With one short swing of the fingers, the turner locks a lathe tailstock's spindle from above. An M6 tapped hole runs down through a boss whose top is 19 mm above the spindle's axis; the spindle's upper side is 6.3 mm above that axis, and a brass pad 3 mm thick lies between it and this piece, with a knurled stem 2.58 mm across and 4 mm long that is to be pressed into the piece's end. At least 150 N must reach the pad for no more than 20 N of finger force, a quarter turn must free the spindle, and a rough pull of 50 N must do no harm. Swarf and cutting fluid reach it; 500 a year.

One bent rod does the work of a screw and a handle. Bolt steel 23MnB4 can be bent soft and then hardened and tempered; nickel plating guards it against cutting fluid.

The rod is 5.4 mm thick. Its lowest 11 mm are first turned to 5.3 mm, about the thread's pitch diameter, and then rolled to M6; 9.7 mm of them engage. A quarter turn lifts the pad 0.25 mm. The leg rises 18 mm, then bends through 82 degrees with an inside radius of 4.8 mm, near the rod's own thickness.

The grip, upset to 6.2 mm, has its middle 14.6 mm from the screw's axis. With friction, 150 N on the pad takes about 0.12 N·m, or 8 N there. A pull of 50 N acts 17 mm above the boss and bends the thread's root to about 80 MPa.

The end is drilled 2.52 mm wide and 5 mm deep for the pad's stem.

CAD program (OpenSCAD, mm):

```openscad
// Lock lever: z runs up from the screw's lower end, 9.3 mm above the spindle's axis when locked.

$fn = 96;
eps = 0.01;

SMALL_CHAMFER = 0.5;
LEVER_D = 5.4;
LEVER_LEG = 18;
LEVER_ARM = 15;
LEVER_R = 7.5;
LEVER_BEND = 82;
GRIP_D = 6.2;
GRIP_L = 13.5;
LOCK_THREAD = 6;
LOCK_THREAD_L = 11;
STEM_D = 2.5;
STEM_L = 4;
STEM_HOLE = STEM_D + 0.02;
STEM_HOLE_L = STEM_L + 1;

bend_x = LEVER_R * (1 - cos(LEVER_BEND));
bend_z = LEVER_LEG + LEVER_R * sin(LEVER_BEND);

// Straight arm and its grip, along z from the end of the bend
module arm() {
    chamfer = SMALL_CHAMFER + (GRIP_D - LEVER_D) / 2;
    rotate_extrude()
        polygon([
            [0, -eps],
            [LEVER_D / 2, -eps],
            [LEVER_D / 2, LEVER_ARM - GRIP_L],
            [GRIP_D / 2, LEVER_ARM - GRIP_L],
            [GRIP_D / 2, LEVER_ARM - chamfer],
            [GRIP_D / 2 - chamfer, LEVER_ARM],
            [0, LEVER_ARM]
        ]);
}

module lever() {
    cylinder(d = LEVER_D, h = LEVER_LEG + eps);

    translate([LEVER_R, 0, LEVER_LEG])
        rotate([90, 0, 0])
            rotate(180 - LEVER_BEND)
                rotate_extrude(angle = LEVER_BEND)
                    translate([LEVER_R, 0])
                        circle(d = LEVER_D);

    translate([bend_x, 0, bend_z])
        rotate([0, LEVER_BEND, 0])
            arm();
}

difference() {
    union() {
        lever();
        // thread
        cylinder(d = LOCK_THREAD, h = LOCK_THREAD_L);
    }
    // stem hole
    translate([0, 0, -eps])
        cylinder(d = STEM_HOLE, h = STEM_HOLE_L + eps);
}
```
